Design the moving face of a sealed robot joint, which passes 194 N m and 243 N m of bending to a link centred on 87 mm and held by sixteen M4 screws on a 77 mm circle, from 11.25°, which pass through this part and the ring gear into the bearing ring behind. Going inward from that face, a ring gear (83.92 mm outside) seats at 6 mm, with four M3 screws (from 0°) and two 3 mm dowels (from 45°, standing 3 mm out of the gear) on the same circle; a spinning cam starts at 4.9 mm, with a snap ring 48.4 mm across from 6 mm and a 37 mm recess whose screw heads start at 13 mm. A seal of 25 x 32 x 4 sits at 8 to 12 mm and runs on the motor shaft, which starts at 9 mm, and a cable tube, 19.97 mm across with a flush 31.8 x 2 flange and six M2.5 screws on 25 mm, passes through the centre. Low mass matters, and 1,000 are made a year.

Aluminium 6061-T6 keeps the moving face light. It is turned from bar, and the seats for ring gear, seal and tube are finished in one set-up.

The plate is 6 mm thick where the M4 screws clamp it. A rim reaches 2 mm further back and takes the ring gear in an 84 mm seat. The M3 heads sink 0.3 mm below the face in counterbores 3.3 mm deep, so the link seats flat.

The spinning cam needs room, so a pocket of 55 mm goes 2 mm deeper and clears it by 0.9 mm. From its middle a 35 mm boss carries the seal into the cam's recess, with 1 mm to the side and 1 mm to the screw heads. Nesting the seal there costs no length. Two O-ring grooves, one in the rear face and one in the bore, seal the flange to gear and tube. The six tube threads are blind, so they open no leak path.

CAD program (CadQuery, mm):

```python
"""Output flange."""

import math
import cadquery as cq

EDGE, LEAD = 0.3, 0.5  # edge break, lead-in chamfer
CLEAR = {2.5: 2.9, 3: 3.4, 4: 4.5}  # ISO 273 medium
PITCH = {2.5: 0.45, 3: 0.5, 4: 0.7, 12: 1.5}
CORD = 1
CORD_SEAT_DEPTH = 0.8
DOWEL_D = 3
DOWEL_PLAY = 0.1
X_POCKET = 4
X_SPLINE = 6
X_NOSE_SEAL = 8
FLANGE_D, FLANGE_W = 87, 8
LOAD_PCD = 77
LOAD_HOLES = 16
FLANGE_SCREWS, FLANGE_SINK_D, FLANGE_SINK = 4, 6.5, 3.3
TUBE_BORE = 18
TUBE_FLANGE_D = 32
TUBE_D, TUBE_FLANGE_T = 20, 2
TUBE_PCD = 25
TUBE_SCREWS = 6
TUBE_SCREW_ANGLE = 18
TUBE_THREAD_L, TUBE_DRILL_L, X_TUBE_O_RING = 3.7, 4.5, 6.5  # blind threads, and an O-ring behind them
TUBE_GROOVE_D, TUBE_GROOVE_W = TUBE_D + 2 * CORD_SEAT_DEPTH, 1.5
FLANGE_BOSS_D, POCKET_D = 35, 55
OUTPUT_DOWEL_ANGLE = 45
OUTPUT_SEAL = (84, 95, 5)
NOSE_SEAL = (25, 32, 4)
INNER_D = OUTPUT_SEAL[0]
INNER_BORE = 67
FLANGE_GROOVE_D, FLANGE_GROOVE_W, FLANGE_DOWEL_DEPTH = INNER_BORE + CORD, 1.6, 3.5


def polar(d, angle):
    return d / 2 * math.cos(math.radians(angle)), d / 2 * math.sin(math.radians(angle))


def spaced(count, start=0):
    return [start + 360 * k / count for k in range(count)]


def bolt_circle(d, count, start=0):
    return [polar(d, angle) for angle in spaced(count, start)]


LOAD_AT = bolt_circle(LOAD_PCD, LOAD_HOLES, 180 / LOAD_HOLES)
FLANGE_SCREW_AT = bolt_circle(LOAD_PCD, FLANGE_SCREWS)
OUTPUT_DOWEL_AT = bolt_circle(LOAD_PCD, 2, OUTPUT_DOWEL_ANGLE)
TUBE_SCREW_AT = bolt_circle(TUBE_PCD, TUBE_SCREWS, TUBE_SCREW_ANGLE)

X_FLANGE_BOSS = X_NOSE_SEAL + NOSE_SEAL[2]
# diameter, z and chamfer of each corner: up the outside, then back down the bore
FLANGE = [
    (FLANGE_D, 0, LEAD), (FLANGE_D, FLANGE_W, EDGE), (INNER_D, FLANGE_W, EDGE), (INNER_D, X_SPLINE, 0),
    (POCKET_D, X_SPLINE, 0), (POCKET_D, X_POCKET, 0), (FLANGE_BOSS_D, X_POCKET, 0), (FLANGE_BOSS_D, X_FLANGE_BOSS, EDGE),
    (NOSE_SEAL[1], X_FLANGE_BOSS, LEAD), (NOSE_SEAL[1], X_NOSE_SEAL, 0), (TUBE_D, X_NOSE_SEAL, 0),
    (TUBE_D, TUBE_FLANGE_T, EDGE), (TUBE_FLANGE_D, TUBE_FLANGE_T, 0), (TUBE_FLANGE_D, 0, EDGE),
]


def half_section(corners):
    """The points of the section that a turned piece is revolved from, chamfers included."""
    at = [cq.Vector(d / 2, z, 0) for d, z, _ in corners]
    points = []
    for k, (_, _, bevel) in enumerate(corners):
        if bevel:
            for neighbour in (at[k - 1], at[(k + 1) % len(at)]):
                points.append(at[k] + (neighbour - at[k]).normalized() * bevel)
        else:
            points.append(at[k])
    return [(p.x, p.y) for p in points]


def groove(bore, d, start, width):
    """A ring-shaped groove between two diameters; the width is signed."""
    return cq.Workplane("XY", origin=(0, 0, start)).circle(d / 2).circle(bore / 2).extrude(width)


def holes(places, d, start, end):
    """Axial holes from one z to another."""
    return cq.Workplane("XY", origin=(0, 0, start)).pushPoints(places).circle(d / 2).extrude(end - start)


def mouths(places, d):
    """Chamfers on the holes of the front face."""
    cone = cq.Solid.makeCone(d / 2 + EDGE, d / 2, EDGE)
    return cq.Workplane("XY").pushPoints(places).eachpoint(lambda loc: cone.moved(loc), True)


def blind_holes(places, d, face, depth, drill_d, drill_depth):
    """Tapped holes going up from the face at that z, with the drilled hole and its point beyond."""
    point = drill_d / 2 / math.tan(math.radians(70))
    tool = (
        cq.Workplane("XZ")
        .polyline([(0, 0), (d / 2, 0), (d / 2, depth), (drill_d / 2, depth),
                   (drill_d / 2, drill_depth), (0, drill_depth + point)])
        .close()
        .revolve(360, (0, 0), (0, 1))
        .val()
    )
    return (
        cq.Workplane("XY", origin=(0, 0, face))
        .pushPoints(places)
        .eachpoint(lambda loc: tool.moved(loc), True)
    )


def slip_holes(places, d, face, depth):
    """Flat-bottomed holes that pass over the free ends of dowels."""
    return holes(places, d + DOWEL_PLAY, face, face + depth)


result = (
    cq.Workplane("XZ")
    .polyline(half_section(FLANGE))
    .close()
    .revolve(360, (0, 0), (0, 1))
    .cut(groove(FLANGE_GROOVE_D - FLANGE_GROOVE_W, FLANGE_GROOVE_D + FLANGE_GROOVE_W, X_SPLINE, -CORD_SEAT_DEPTH))
    .cut(groove(TUBE_BORE, TUBE_GROOVE_D, X_TUBE_O_RING - TUBE_GROOVE_W / 2, TUBE_GROOVE_W))
    .cut(holes(LOAD_AT, CLEAR[4], 0, X_SPLINE))
    .cut(mouths(LOAD_AT, CLEAR[4]))
    .cut(holes(FLANGE_SCREW_AT, CLEAR[3], 0, X_SPLINE))
    .cut(holes(FLANGE_SCREW_AT, FLANGE_SINK_D, 0, FLANGE_SINK))
    .cut(blind_holes(TUBE_SCREW_AT, 2.5, TUBE_FLANGE_T, TUBE_THREAD_L, 2.5 - PITCH[2.5], TUBE_DRILL_L))
    .cut(slip_holes(OUTPUT_DOWEL_AT, DOWEL_D, X_SPLINE, -FLANGE_DOWEL_DEPTH))
)
```
